A 12 mm rubber-covered cable hangs between two upright plates on top of our vehicle and shifts whenever the tether arm swings. A bare 10 mm steel pin crosses the gap, and right above it lies the lifting fork, with edges that would wear the cable. I need something on that pin to keep the cable off both.

Datum is the pin's axis. The plates are 28 mm apart. The fork's underside is 22 mm above the axis when it lies down. The only load is the slack cable's own weight and a light sideways rub, but it goes on for years in salt water with no grease. 12 a year.

If the cable moves, the surface it touches should move with it, so this is a loose roller and not a fixed sleeve. Acetal runs on a steel pin in sea water without grease and is kind to rubber. It is a plain turned ring.

The outside is 32 mm. A larger roller bends the cable more gently and holds it further off the pin, but the fork lies 22 mm above the axis. A 16 mm radius leaves 6 mm between them, less than the cable's 12 mm, so the cable can't slip in between.

The bore is 10.3 mm, loose enough to turn freely with some salt in it. The length is 27 mm in the 28 mm gap, so the roller can't bind, and 0.5 mm at either end is far too little for the cable to drop into. All edges have a 0.5 mm chamfer.

The model, in FreeCAD:

```python
"""Tail roller."""

import FreeCAD as App
import Part
from FreeCAD import Vector

SPINE_GAP = 28
STRIP_PIN_D = 10
ROLLER_D = 32
ROLLER_L = SPINE_GAP - 1

# It keeps the cable off the steel pin and the lifting fork
part = Part.makeCylinder(ROLLER_D / 2, ROLLER_L)
part = part.cut(Part.makeCylinder((STRIP_PIN_D + 0.3) / 2, ROLLER_L + 2, Vector(0, 0, -1)))
rims = [e for e in part.Edges if isinstance(e.Curve, Part.Circle)]
part = part.makeChamfer(0.5, rims)

result = part
Part.show(result)
```
